Four finger lines, 0.8 mm thick, leave two pulleys in a robot forearm and must be turned parallel to the arm so that they pass under the next row of pulleys. A post's end face is 8.6 mm wide and 7 mm long, with a 2.3 mm pilot hole 0.3 mm off its centre, toward the elbow. Measured from that hole, the lines leave 1.1 mm above the face at 27.8 and 31.2 mm to either side. The inner ones arrive 45° off the arm's direction, from the middle, and the outer ones 12°, all sloping 7° down toward the face; either may pull 119 N, but only one of each pair pulls at a time. The next pulleys begin 7 mm toward the wrist, the arm's wall leaves 38 mm to either side, and 50 are needed yearly.

One bar across the post can hold all four line holes, so I print a single piece in ABS, 69 mm long and 8 × 8 mm in section, with a thicker middle. It lies on its side in the printer, with the holes upright.

The 45° line loads the bar most: 2 × 119 × sin 22.5° = 91 N. A plain hole would bend the line over a sharp edge. Its mouth therefore has a lip of 4 mm radius that turns through 50°, more than the line needs. The outer holes have 5 mm and 30°, and all exits 1.5 mm. The holes are 1.8 mm wide.

A notch 8.9 mm wide and 2.9 mm deep straddles the post, so a pull on one side can turn the bar about its single screw by 2.5° at most. In a bar 8 mm thick throughout, the notch and the 3.3 mm screw hole would leave 5.1 × 4.7 mm of section. An inner line at its full 119 N pushes its end of the bar 35 N toward the wrist, 84 N inward and 15 N off the post, which at the screw would make 19 + 3.5 + 14.5 = 37 MPa, about all that printed ABS bears. For 10 mm to either side of the screw, the bar is therefore 3 mm thicker on the side away from the post, 11 mm in all. That leaves 8.1 × 4.7 mm, and 12.1 + 2.2 + 3.3 = 18 MPa. The screw is a 2.9 × 16 mm tapping screw, of which 7.9 mm reach into the post.

CAD program (build123d, mm):

```python
"""Rear guide. The post's pilot hole opens at (0, 14.9, 73.3); x runs along the bar, y away from the post and z toward the wrist."""

import math
from build123d import *

CLEAR = 3.3
CHANNEL_D = 1.8
BENT_LIP, GUIDE_LIP, SMALL_LIP = (4, 50), (5, 30), (1.5, 50)  # radius and angle of the lips that a bare tendon runs over
LOWER_Y = 16
LOWER_HOLES_X = (27.8, 31.2)
POST_Z = 73.3
POST_W = 8.6
POST_Y = 14.9
BAR_T, BAR_Y = 8, (12, 20)
MID_X, MID_T = 10, 3  # the bar is so much thicker over the post, so far to either side of its screw (2.9 x 16)


def block(x, y, z, mode=Mode.ADD):
    with Locations((min(x), min(y), min(z))):
        Box(abs(x[1] - x[0]), abs(y[1] - y[0]), abs(z[1] - z[0]), align=Align.MIN, mode=mode)


def bore(start, way, d, depth, mouth=0.0, far=0.0):
    """A hole from start along way, with a 45 degree lead-in or countersink at its mouth and at its far end."""
    r = d / 2
    near = [(r + mouth, 0), (r, mouth)] if mouth else [(r, 0)]
    end = [(r, depth - far), (r + far, depth)] if far else [(r, depth)]
    section = Face(Wire.make_polygon([(u, 0, w) for u, w in [(0, 0), *near, *end, (0, depth)]]))
    add(Plane(start, z_dir=way).location * Solid.revolve(section, 360, Axis.Z), mode=Mode.SUBTRACT)


def fairlead(start, way, d, depth, mouth=None, far=None):
    """A hole for a tendon, belled out at either end by a lip of a radius and an angle."""
    def lip(z, inward, shape):
        radius, angle = shape
        return [Vector(d / 2 + radius - u, 0, z + inward * (polar(radius, angle)[1] - w)) for u, w in (polar(radius, a) for a in (angle, angle / 2, 0))]
    near = lip(0, 1, mouth) if mouth else [Vector(d / 2, 0, 0)]
    end = lip(depth, -1, far)[::-1] if far else [Vector(d / 2, 0, depth)]
    edges = [*Wire.make_polygon([end[-1], (0, 0, depth), (0, 0, 0), near[0]], close=False).edges(), Edge.make_line(near[-1], end[0])]
    section = Face(Wire(edges + [Edge.make_three_point_arc(*arc) for arc in (near, end) if len(arc) == 3]))
    add(Plane(start, z_dir=way).location * Solid.revolve(section, 360, Axis.Z), mode=Mode.SUBTRACT)


def slab(axis, outline, span):
    """The outline, on the other two axes in their order, drawn along one axis."""
    at = {"x": lambda u, v, w: (w, u, v), "y": lambda u, v, w: (u, w, v), "z": lambda u, v, w: (u, v, w)}[axis]
    return Solid.extrude(Face(Wire.make_polygon([at(u, v, span[0]) for u, v in outline])), at(0, 0, span[1] - span[0]))


def polar(r, degrees):
    return r * math.cos(math.radians(degrees)), r * math.sin(math.radians(degrees))


UP = (0, 0, 1)

with BuildPart() as bar:
    add(slab("z", [(-34.5, BAR_Y[0]), (34.5, BAR_Y[0]), (34.5, BAR_Y[1] - 1.5), (33, BAR_Y[1]), (-33, BAR_Y[1]), (-34.5, BAR_Y[1] - 1.5)], (POST_Z - BAR_T / 2, POST_Z + BAR_T / 2)))
    block((-MID_X, MID_X), (BAR_Y[1], BAR_Y[1] + MID_T), (POST_Z - BAR_T / 2, POST_Z + BAR_T / 2))  # makes up for the notch and the screw hole
    block((-POST_W / 2 - 0.15, POST_W / 2 + 0.15), (0, POST_Y), (0, 200), Mode.SUBTRACT)
    bore((0, BAR_Y[1] + MID_T, POST_Z), (0, -1, 0), CLEAR, 8 + MID_T)
    for x, lip in zip(LOWER_HOLES_X, (BENT_LIP, GUIDE_LIP)):  # an inner line arrives 45 degrees off its hole's axis, an outer one 12; both leave straight
        for side in (-1, 1):
            fairlead((side * x, LOWER_Y, POST_Z - BAR_T / 2), UP, CHANNEL_D, BAR_T, lip, SMALL_LIP)

result = bar.part
```
